Heat from a 4 x 4 mm transceiver chip, 0.6 W, has to cross a gap of 1.15 mm to a flat metal pedestal, 4.6 mm square, in the housing above it. The gap varies with the castings, the board and the solder, and the chip's joints must not be loaded hard. The piece is laid in by hand or by a placer, has to stay put while the assembly is turned over, and works in air of up to 70 °C; one goes into each of 200,000 modules a year.

A gap that varies needs something soft that always touches both faces. Ceramic-filled silicone sheet does this, sticks by its own tack and insulates.

The sheet is 1.5 thick, so the nominal gap squeezes it by 0.35, or 23 per cent. It still touches if the gap grows by 0.3. The outline is 4 x 4, the same as the chip: a larger pad would add no contact, and the pedestal leaves nearly 0.3 all round for placing errors and bulging.

With a grade of 3 W/m·K, 1.15 mm over 16 mm² is 24 K/W, so 0.6 W costs about 14 K. It is cut with a steel-rule die, and its corners are rounded 0.5 so that they don't lift or tear.

The model, in OpenSCAD:

```openscad
// Thermal pad.

$fn = 96;

PAD = 4;
PAD_T = 1.5;
PAD_R = 0.5;

linear_extrude(PAD_T)
    offset(r = PAD_R)
        square(PAD - 2 * PAD_R, center = true);
```
